Design the drum of a rover wheel that has its motor inside. It joins the tyre, the motor's magnets and two bearing covers, and turns with them.

Measured from the tyre's middle, outward positive:

- Magnet ring: 95.96 mm outside, from -14 to 22, bonded in. The air gap inside it is only 0.5 mm.
- Outer cover: 7 mm long spigot for a 96 mm bore, sealed in it by an O-ring, seated on a face at 32. Ten M3 screws on a 103 mm circle reach 7 mm in.
- Inner cover: 7 mm long spigot for an 84 mm bore, sealed in it by an O-ring, on a face at -37. Six M4 screws on a 98 mm circle reach 7.5 mm in.
- Tyre: seats on 111 mm, and on 127 mm from -37 to -30.5. A ring with ten M3 screws on a 120 mm circle holds its inner edge.

The wheel sees 245 N in a jolt and 10 N m from the motor. Wet floors, -10 to 40 °C. Quantity: 1,200 a year.

With 0.5 mm of air gap, the magnets and both covers must share one axis. I let the bores shrink from the outer end inward: 96, 93, then 84 mm. All three can then be bored in one chucking. The step from 96 to 93 is also the magnet ring's stop at -14.

It is turned from 6061-T6, which is light, takes threads and conducts the motor's heat. The wall over the magnets is 7.5 mm, enough for the M3 threads at its end with about 2 mm of metal on each side. Those threads are 8 deep.

The inner end thickens to a neck, where the M4 threads go 8.5 deep. Both sets are blind, so water can't follow a screw into the motor. The tyre's flange is 6.5 thick and its M3 holes pass right through, outside the sealed space.

Small lead-ins help the covers and tyre on. The rim is anodised, with the fits masked.

CAD program (CadQuery, mm):

```python
"""Rim."""

import math
import cadquery as cq

PITCH = {3: 0.5, 4: 0.7, 5: 0.8, 8: 1.25}
LEAD_IN = 0.5
RIM_R, RIM_IN, RIM_OUT = 55.5, -37, 32
RIM_FLANGE_R, RIM_FLANGE_T = 63.5, 6.5
RIM_LINE_R, RIM_LINE_DEPTH = 55, 0.6
RIM_NECK_R, RIM_NECK_END = 42, -23
RIM_RELIEF_R = 46.5
MAGNET_RING_R = 48
MAGNET_FROM = -14
BEAD_SCREWS = 10
OUTER_BEAD = (48.5, 51.5, 60)  # radius inside, of the screws, outside
INNER_BEAD = (56.5, 60, 66)
BEAD_TAP = 8
COVER_SCREW_R = 49
COVER_SCREWS = 6
COVER_TAP = 8.5


def tan(degrees):
    return math.tan(math.radians(degrees))


def turned(profile):
    """A body of revolution about z from (radius, z) points."""
    return cq.Workplane("XZ").polyline(profile).close().revolve(360, (0, 0, 0), (0, 1, 0))


def tap_drill_depth(size, depth):
    return depth + 3 * PITCH[size]


def tapped(size, depth):
    """The room of a blind tapped hole under z = 0, with the tap drill's point."""
    core, bottom = (size - PITCH[size]) / 2, -tap_drill_depth(size, depth)
    return turned([(0, 0), (size / 2, 0), (size / 2, -depth), (core, -depth), (core, bottom), (0, bottom - core * tan(31))])


RIM_OUTSIDE = [(RIM_FLANGE_R - LEAD_IN, RIM_IN), (RIM_FLANGE_R, RIM_IN + LEAD_IN), (RIM_FLANGE_R, RIM_IN + RIM_FLANGE_T), (RIM_R, RIM_IN + RIM_FLANGE_T), (RIM_R, RIM_OUT - LEAD_IN), (RIM_R - LEAD_IN, RIM_OUT)]
RIM_INSIDE = [(MAGNET_RING_R + LEAD_IN, RIM_OUT), (MAGNET_RING_R, RIM_OUT - 1), (MAGNET_RING_R, MAGNET_FROM), (RIM_RELIEF_R, MAGNET_FROM), (RIM_RELIEF_R, RIM_NECK_END), (RIM_NECK_R, RIM_NECK_END),
              (RIM_NECK_R, RIM_IN + 1), (RIM_NECK_R + LEAD_IN, RIM_IN)]

outer_face = cq.Plane(origin=(0, 0, RIM_OUT), xDir=(1, 0, 0), normal=(0, 0, 1))
inner_face = cq.Plane(origin=(0, 0, RIM_IN), xDir=(1, 0, 0), normal=(0, 0, -1))

bead_tap = tapped(3, BEAD_TAP).val()
cover_tap = tapped(4, COVER_TAP).val()

bead_taps = (
    cq.Workplane(outer_face)
    .polarArray(OUTER_BEAD[1], 0, 360, BEAD_SCREWS)
    .eachpoint(lambda loc: bead_tap.moved(loc), useLocalCoordinates=True)
)
cover_taps = (
    cq.Workplane(inner_face)
    .polarArray(COVER_SCREW_R, 0, 360, COVER_SCREWS)
    .eachpoint(lambda loc: cover_tap.moved(loc), useLocalCoordinates=True)
)
bead_holes = (
    cq.Workplane(inner_face)
    .polarArray(INNER_BEAD[1], 0, 360, BEAD_SCREWS)
    .circle(3 / 2)
    .extrude(-RIM_FLANGE_T)
)

rim = (
    turned(RIM_OUTSIDE + RIM_INSIDE)
    .cut(turned([(RIM_LINE_R - RIM_LINE_DEPTH, RIM_IN), (RIM_LINE_R + RIM_LINE_DEPTH, RIM_IN), (RIM_LINE_R, RIM_IN + RIM_LINE_DEPTH)]))
    .cut(bead_taps)
    .cut(cover_taps)
    .cut(bead_holes)
)

result = rim
```
